- Holds the upper part of a plastic end panel to a robot's chassis. Four to a robot, 8,000 a year.
- Datum: the top of an upright steel post with an M8 thread, on the thread's axis.
- The panel's inner wall is 28.9 mm out from the axis at that height. It is curved to a radius of 522 and leans 2.6° outward going down.
- No screw may show on the panel's outside.
- The panel must come off with its stays on, using a key from above.
- Panel and post may be half a millimetre out of place.
- Someone may pull the panel with 200 N at one stay.

An angle does this: one leg under the post's screw, the other glued to the panel. It is laser-cut from 3 mm S235 and bent once.

- The bend follows the wall's 2.6° lean, so the glue line stays even from top to bottom. Across the 36 mm width the wall's curve opens it from 0.15 to about 0.45 mm, which adhesive fills.
- The glued leg reaches 40 mm below the post's top, for some 1,300 mm² of bond: 200 N is 0.15 MPa.
- The hole is 9.5 mm for an M8 screw, so the panel can settle 0.75 mm any way before it is tightened.
- A pull at the middle of the bond bends the plate with 200 × 23 = 4,600 N·mm. Across the hole, its weakest section, that is about 115 MPa.

CAD program (CadQuery, mm):

```python
"""Panel stay."""

import math
import cadquery as cq

WALL = 3.5
COVER_Z0 = 30
COVER_R = 533
COVER_DRAFT = 2.6
BOND = 0.15
DECK_Z = 103
DECK_T = 4
DECK_TOP = DECK_Z + DECK_T
STAY_R = 493
STAY = (36, 40, 3)
COVER_POST = (13, 90, 16, 20)  # across flats, height, stud, depth of thread
STAY_Z = DECK_TOP + COVER_POST[1]


def tan(a):
    return math.tan(math.radians(a))


def folded(line, width, thickness, hole_d):
    """A strip bent along a middle line in XZ, with an inside radius of one thickness."""
    start, corner, end = line
    turn = math.atan2(corner[1] - end[1], end[0] - corner[0])
    setback = 1.5 * thickness * math.tan(turn / 2)
    path = (
        cq.Workplane("XZ")
        .moveTo(*start)
        .lineTo(corner[0] - setback, corner[1])
        .tangentArcPoint(
            (corner[0] + setback * math.cos(turn), corner[1] - setback * math.sin(turn)),
            relative=False,
        )
        .lineTo(*end)
    )
    strip = cq.Workplane("YZ", origin=(start[0], 0, start[1])).rect(width, thickness).sweep(path)
    return strip.cut(cq.Workplane("XY").circle(hole_d / 2).extrude(thickness))


def stay_leg(z):
    """The middle of the leg that is bonded to the end panel's leaning wall."""
    wall = COVER_R - WALL - BOND - (STAY_Z + z - COVER_Z0) * tan(COVER_DRAFT)
    return math.sqrt(wall ** 2 - STAY[0] ** 2 / 4) - STAY[2] / 2 - STAY_R, z


PANEL_STAY = ([(-13, STAY[2] / 2), stay_leg(STAY[2] / 2), stay_leg(-STAY[1])], STAY[0], STAY[2], 9.5)

result = folded(*PANEL_STAY)
```
